Background: a camera mast stands on the sloping top panel of a mobile robot's column. This part joins the two.

- Mast: aluminium tube, 15.875 mm outside diameter, standing square to the panel with its end on the panel.
- Panel: 3 mm sheet, falling 14 degrees toward the back, with two M4 nuts pressed in, 18 mm either side of the mast's axis.
- A 24 mm cable grommet is centred 30 mm to one side of the axis and 33 mm down the slope.
- Load: a 20 N knock on the camera, 300 mm above the panel, from any side.
- The camera must not rattle while the robot drives.
- The mast must come out for transport with one hex key.
- Kitchen splashes.
- 100 needed a year.

Because the mast stands square to the panel, the foot needs no wedge: a flat base and an upright bore do it. I mill it from 6061, from above and then from below; a third clamping, on its side, is for drilling and tapping the set screw's hole.

The base is 48 x 26 mm and 5 thick, with 4.5 mm holes on the panel's 36 mm pitch. A 26 mm square boss rises to 24 mm. That leaves 1.2 mm between its side and an M4 button head, and the base ends 8 mm short of the grommet.

The 16 mm bore has 0.125 mm of play on the tube. Over 24 mm of depth that would let the camera move about 1.6 mm, so an M4 set screw, 14 mm up, presses the tube to the far wall. It is also the one screw to loosen.

A 20 N knock gives 6 N m. In the weak direction the base tips over an edge 13 mm from the screws: 460 N, or 230 N each, which M4 carries easily.

The model, in OpenSCAD:

```openscad
// Rear mast foot.

$fn = 96;
eps = 0.01;

CLEAR_M4 = 4.5;
MAST_SEAT = 16;
REAR_FOOT_PITCH = 36;
REAR_FOOT_T = 5;
REAR_FOOT_H = 24;

MAST_BOSS = 12;
REAR_SET_Z = 14;

module rounded_plate(x, y, r, h) {
    linear_extrude(h)
        offset(r = r)
            square([x - 2 * r, y - 2 * r], center = true);
}

// A hole sunk down from z = 0.
module drilled(d, depth) {
    translate([0, 0, -depth])
        cylinder(d = d, h = depth + eps);
}

// An H7 seat with its lead-in, right through a body of the given depth.
module bored(d, depth, lead = 0.4) {
    drilled(d, depth + eps);
    translate([0, 0, -lead])
        cylinder(r1 = d / 2, r2 = d / 2 + lead + eps, h = lead + eps);
}

module rear_mast_foot() {
    difference() {
        union() {
            rounded_plate(REAR_FOOT_PITCH + 12, 2 * MAST_BOSS + 2, 5, REAR_FOOT_T);
            rounded_plate(2 * MAST_BOSS + 2, 2 * MAST_BOSS + 2, 5, REAR_FOOT_H);
        }
        translate([0, 0, REAR_FOOT_H])
            bored(MAST_SEAT, REAR_FOOT_H, 0.5);
        for (s = [-1, 1])
            translate([s * REAR_FOOT_PITCH / 2, 0, REAR_FOOT_T])
                drilled(CLEAR_M4, REAR_FOOT_T + eps);
        translate([0, -MAST_BOSS - 1, REAR_SET_Z])
            rotate([90, 0, 0])
                drilled(4, 8);  // M4
    }
}

rear_mast_foot();
```
